This part is the floor and side walls of a 1U rack power shelf, 442 mm wide, 310 deep and 43.6 high, which weighs 7.9 kg centred at mid-depth and hangs from two side brackets, each on four M4 screws at y = 38.5 and 53.5, z = 8.1 and 35.5 (x from the middle, y from the front edge, z from the underside). Guide walls stand on the floor at x = −198, −88.4, 21.2 and 130.8, with M2.5 threads at y = 5, 125 and 245; latch hooks dip into the floor at x = −94.3, 15.3 and 124.9, between y = 11 and 18; and a 1 mm lid has skirts that end at z = 16.2 and must lie flush with the sides. A 1 mm rear wall takes M3 screws at x = −205, 21 and 205, z = 7, in a dry indoor cabinet; 20,000 are needed a year. A monitor and two rectifiers slide in between the guide walls. The floor also carries M3 clinch standoffs for a circuit board at x, y = (−166, 296), (−82, 289), (21.2, 289), (73, 298.5) and (188.5, 272.5), and three more as keys against the wrong module at (−108.2, 240), (−68.6, 240) and (41, 240); an M5 earth stud at (209, 298); and the output panel's M3 screws, from below, at (145, 20) and (206, 20). On each side 2.4 mm rivets hold the lid at y = 261, z = 23.3 and 35.5, and an M3 screw holds the rear wall's own skirt at y = 277, z = 35.5; the left side also takes the mains block's M3 screw at y = 8, z = 20. The rear wall's tabs lie in line with the sides, from y = 299 back and from z = 26 to 37.

I fold the floor and both sides from one 1 mm sheet of galvanised DX51D in a progressive die and paint the outside. Above the seam the walls step inward by 1.1 mm, so a 1 mm skirt lies flush with 0.1 mm to spare and the brackets sit flat across both.

Each bracket carries 39 N, acting 109 mm behind the middle of its screws. That is 4.2 N·m on four screws 15.6 mm from their centre: 68 N each, and 73 N where the weight adds most. On a 5.4 mm clinch-nut hole in 1 mm sheet this is only 13.5 MPa.

The sheet is too thin to tap, so the M3 threads sit in drawn collars that give 2 mm of thread. Three rear lips carry the rear wall's screws. Floor screws are countersunk, because another unit may sit directly below. Slots of 4 × 7 mm clear the latch hooks.

The part in FreeCAD (millimetres):

```python
"""Tray."""

from math import cos, radians, sin, tan

import FreeCAD as App
import Part
from FreeCAD import Vector

WIDTH, DEPTH, HEIGHT, T = 442, 310, 43.6, 1
SIDE, MID = WIDTH / 2, HEIGHT / 2
SEAM_Z = 16.2
JOGGLE, JOGGLE_ANGLE = 1.1, 30
WALL_X = SIDE - JOGGLE  # outer face of the tray's wall behind the skirts
SIDE_RIVETS, CORNER_RIVET = [(261, 35.5), (261, 23.3)], (304, 31.5)  # y, z
REAR_SCREW, BLOCK_SCREW = (277, 35.5), (8, 20)  # y, z
LIPS, LIP_H, LIP_SCREWS, LIP_SCREW_Z = [(-216, -110), (-90, 90), (110, 216)], (5, 12), (-205, 21, 205), 7
RIVET_D = 2.4  # blind, ISO 15978
SUNK = {RIVET_D: (2.5, 5, 120), 2.5: (2.7, 4, 90), 3: (3.6, 5, 90), 4: (4.4, 7, 90)}
COLLAR = 1
STANDOFF_D = 4.2
CLINCH_D = 5.4
EAR_SCREWS = [(y, MID + dz) for y in (38.5, 53.5) for dz in (-13.7, 13.7)]
MODULE_W = 105
MODULE_PLAY = 0.3
DIVIDER_T = 4
BAY_PITCH = MODULE_W + 2 * MODULE_PLAY + DIVIDER_T
DIVIDERS = [-198 + i * BAY_PITCH for i in range(4)]
BAYS = [x + BAY_PITCH / 2 for x in DIVIDERS[:3]]  # monitor, rectifier, rectifier
DIVIDER_SCREWS = (5, 125, 245)
KEY_X, KEY_Y = 35, 240  # a stud on the floor stops the wrong module, or a rectifier upside down
KEYS = [(x + side * KEY_X, KEY_Y) for x, side in zip(BAYS, (1, -1, -1))]
HANDLE_X = 48.9
HANDLE_T = 2.5
LATCH_SLOT = (11, 18)
BACKPLANE_SCREWS = [(-166, 296), (-82, 289), (DIVIDERS[2], 289), (BAYS[2] - 3, 298.5), (188.5, 272.5)]
BUS_Y = 298
EARTH_STUD = (209, BUS_Y)
PANEL_SCREWS = [(145, 20), (206, 20)]

X, Y, Z = Vector(1, 0, 0), Vector(0, 1, 0), Vector(0, 0, 1)


def about(middle, size):
    return middle - size / 2, middle + size / 2


def block(x, y, z):
    return Part.makeBox(x[1] - x[0], y[1] - y[0], z[1] - z[0], Vector(x[0], y[0], z[0]))


def sunk_hole(point, direction, d, head_d, angle):
    """A countersunk hole through the sheet, its head at the point."""
    bore = Part.makeCylinder(d / 2, T, point, direction)
    head = Part.makeCone(head_d / 2, 0, head_d / 2 / tan(radians(angle / 2)), point, direction)
    return bore.fuse(head)


step = SEAM_Z - 0.8


def trough(inset):
    """The tray's joggled section as a solid bar, inset from the outer skin."""
    lift = (T / 2 - inset) * tan(radians(JOGGLE_ANGLE / 2))
    half = [
        (SIDE - inset, inset),
        (SIDE - inset, step - JOGGLE / tan(radians(JOGGLE_ANGLE)) + lift),
        (WALL_X - inset, step + lift),
        (WALL_X - inset, HEIGHT - 2.2),
    ]
    points = [Vector(x, 0, z) for x, z in [(-x, z) for x, z in half[::-1]] + half]
    bar = Part.Face(Part.makePolygon(points + points[:1])).extrude(Vector(0, DEPTH, 0))
    for low, high, radius in (
        (-1, step - JOGGLE, 2 * T - inset),
        (step - JOGGLE, SEAM_Z, T + inset),
    ):
        bends = [e for e in bar.Edges if e.BoundBox.YLength > DEPTH / 2 and low < e.CenterOfMass.z < high]
        bar = bar.makeFillet(radius, bends)
    return bar


tray = trough(0).cut(trough(T))
tray = tray.cut(block(about(0, WIDTH - 6), (DEPTH - 3.6, DEPTH), (0, T)))

# rear lips with their screw tabs
lip_y = DEPTH - 1.5 * T
back, front = lip_y + T / 2, lip_y - T / 2
for (x0, x1), x in zip(LIPS, LIP_SCREWS):

    def bend(radius):
        """The lip's bend, from the floor up to the lip."""
        a = radians(45)
        return Part.Arc(
            Vector(x0, front - T, 2 * T - radius),
            Vector(x0, front - T + radius * sin(a), 2 * T - radius * cos(a)),
            Vector(x0, front - T + radius, 2 * T),
        ).toShape()

    outer = Part.makePolygon([Vector(x0, DEPTH - 4, 0), Vector(x0, back - 2 * T, 0)])
    top = Part.makePolygon(
        [
            Vector(x0, back, 2 * T),
            Vector(x0, back, LIP_H[0]),
            Vector(x0, front, LIP_H[0]),
            Vector(x0, front, 2 * T),
        ]
    )
    inner = Part.makePolygon(
        [Vector(x0, front - T, T), Vector(x0, DEPTH - 4, T), Vector(x0, DEPTH - 4, 0)]
    )
    profile = Part.Wire(outer.Edges + [bend(2 * T)] + top.Edges + [bend(T)] + inner.Edges)
    lip = Part.Face(profile).extrude(Vector(x1 - x0, 0, 0))
    tab = block(about(x, 14), about(lip_y, T), LIP_H)
    collar = Part.makeCylinder((3 + T) / 2, COLLAR, Vector(x, front - COLLAR, LIP_SCREW_Z), Y)
    tray = tray.fuse(lip).fuse(tab).fuse(collar)
for x in LIP_SCREWS:
    tray = tray.cut(Part.makeCylinder(3 / 2, COLLAR + T, Vector(x, front - COLLAR, LIP_SCREW_Z), Y))

# room for the rear cover's tabs
tray = tray.cut(block(about(0, WIDTH), (CORNER_RIVET[0] - 6.5, DEPTH), (CORNER_RIVET[1] - 7, HEIGHT)))

# side walls, drilled in pairs
for s in (-1, 1):
    tray = tray.fuse(
        Part.makeCylinder((3 + T) / 2, COLLAR, Vector(s * (WALL_X - T), *REAR_SCREW), X * -s)
    )
tray = tray.removeSplitter()
for points, d in ((EAR_SCREWS, CLINCH_D), ([REAR_SCREW], 3), (SIDE_RIVETS, SUNK[RIVET_D][0])):
    for y, z in points:
        tray = tray.cut(Part.makeCylinder(d / 2, WIDTH, Vector(-SIDE, y, z), X))
tray = tray.cut(sunk_hole(Vector(-WALL_X, *BLOCK_SCREW), X, *SUNK[3]))

# floor, countersunk from below
for x in DIVIDERS:
    for y in DIVIDER_SCREWS:
        tray = tray.cut(sunk_hole(Vector(x, y, 0), Z, *SUNK[2.5]))
for x, y in PANEL_SCREWS:
    tray = tray.cut(sunk_hole(Vector(x, y, 0), Z, *SUNK[3]))
for points, d in ((BACKPLANE_SCREWS + KEYS, STANDOFF_D), ([EARTH_STUD], 5)):
    for x, y in points:
        tray = tray.cut(Part.makeCylinder(d / 2, T, Vector(x, y, 0), Z))

# room for the tips of the handles' hooks
for x in BAYS:
    slot = block(about(x + HANDLE_X, HANDLE_T + 1.5), LATCH_SLOT, (0, T))
    slot = slot.makeFillet(0.5, [e for e in slot.Edges if e.BoundBox.ZLength > T / 2])
    tray = tray.cut(slot)

result = tray.removeSplitter()
Part.show(result)
```
